The controller of a heat press needs a front that closes its case and carries the control board. Datum: the case's lower front edge, middle of its width; y back, z up.

The case is 112 mm wide. Closed, it has a front up to z = 28, a slope to y = 66, z = 130, and a top to y = 118, measured on the outer faces. Its side lips lie 1.2 mm inside these faces and have pilot holes for 2.9 mm screws at x = ±50: front z = 13, middle of the slope, and top y = 102.

The board lies parallel to the slope, 8 mm under its outer face. From the slope's middle (x, up the slope):
- M3 fixings: (±34, −28) and (±34, 32).
- Displays, 30 × 14: (−3.5, 0) and (−3.5, 15).
- Lamps, 3 mm: x = 21.5, at 16, 7 and −2.
- Keys, 7 mm caps 8 mm high: y = −17.5, 12 mm pitch.

A closed 0.125 mm film, 88 × 91 mm, covers it all, and keys are pressed through it. The lid must be earthed. 4,000 a year.

One strip of 1.2 mm DC01 sheet with two bends makes front, slope and top, so there are no seams on the user's side. It is laser cut flat, folded with an inside radius of one thickness, and powder coated.

The key windows matter most. The caps end flush with the outer face, so the film has to bend into the window to press them. Windows of 10.5 mm leave it enough free width; I estimate 6 N per key, to be tested. At 12 mm pitch, bars of 1.5 mm remain between them.

Both displays share one 31 × 30 mm window. The lamps get 4.5 mm holes.

Four 4.2 mm holes take self-clinching standoffs, which leave the outside flat for the film. One more 4 mm hole is for a clinched earth stud. All five are pressed in before the lid is coated, as powder in the holes would keep them out and insulate the stud. Their threads and the earth lug's seat round the stud are masked, so that the lug meets bare steel. Six 3.6 mm holes clear the 2.9 mm screws and allow for folding errors.

CAD program (CadQuery, mm):

```python
"""Case lid."""

from math import atan2, cos, degrees, radians, sin, tan
import cadquery as cq

CASE_W = 112
CASE_D = 118
CASE_H = 130
CASE_T = 1.2
CREASE_Z = 28
TOP_Y = 66
LID_SCREW_X = 50
TOP_SCREW_Y = 102
FRONT_SCREW_Z = 13
SLOPE = degrees(atan2(CASE_H - CREASE_Z, TOP_Y))
PANEL = cq.Plane(
    origin=(0, TOP_Y / 2, (CREASE_Z + CASE_H) / 2),
    xDir=(1, 0, 0),
    normal=(0, -sin(radians(SLOPE)), cos(radians(SLOPE))),
)
DISPLAY_W = 30
DISPLAY_H = 14
KEY_W = 10.5
DISPLAYS = [(-3.5, 15), (-3.5, 0)]
LAMPS = [(21.5, 16 - 9 * k) for k in range(3)]
KEYS = [(12 * (k - 1.5), -17.5) for k in range(4)]
STANDOFFS = [(x, y) for x in (-34, 34) for y in (-28, 32)]
LID_EARTH = (-28, -42.5)


def case_side(inset):
    """Corners (y, z) of the front, the slope and the top, inset from their outer faces."""
    return [(inset, 0), (inset, CREASE_Z - inset * tan(radians(45 - SLOPE / 2))),
            (TOP_Y + inset * tan(radians(SLOPE / 2)), CASE_H - inset), (CASE_D, CASE_H - inset)]


def panel_cuts():
    """Openings for the displays, lamps and keys."""
    (x, high), (_, low) = DISPLAYS
    return (
        cq.Sketch()
        .push([(x, (high + low) / 2)])
        .rect(DISPLAY_W + 1, DISPLAY_H + high - low + 1)
        .reset()
        .push(KEYS)
        .rect(KEY_W, KEY_W)
        .reset()
        .vertices()
        .fillet(1)
        .reset()
        .push(LAMPS)
        .circle(2.25)
        .reset()
    )


def holes(plane, points, radius):
    """Round cutters going down from a plane."""
    return cq.Workplane(plane).pushPoints(points).circle(radius).extrude(-2)


lid = (
    cq.Workplane("YZ", origin=(-CASE_W / 2, 0, 0))
    .polyline(case_side(0) + case_side(CASE_T)[::-1])
    .close()
    .extrude(CASE_W)
)

# bends: outside radius, then inside radius
for inset, radius in ((0, 2 * CASE_T), (CASE_T, CASE_T)):
    for y, z in case_side(inset)[1:3]:
        lid = lid.edges(cq.selectors.NearestToPointSelector((0, y, z))).fillet(radius)

lid = lid.cut(cq.Workplane(PANEL).placeSketch(panel_cuts()).extrude(-2))

# lid screws in the front, the slope and the top
SIDES = (-LID_SCREW_X, LID_SCREW_X)
lid = (
    lid.cut(holes(cq.Plane.named("XZ"), [(x, FRONT_SCREW_Z) for x in SIDES], 1.8))
    .cut(holes(PANEL, [(x, 0) for x in SIDES], 1.8))
    .cut(holes(cq.Plane.named("XY", (0, 0, CASE_H)), [(x, TOP_SCREW_Y) for x in SIDES], 1.8))
)

lid = lid.cut(holes(PANEL, STANDOFFS, 2.1))  # M3 self-clinching standoffs
lid = lid.cut(holes(PANEL, [LID_EARTH], 2))  # earth stud

result = lid
```
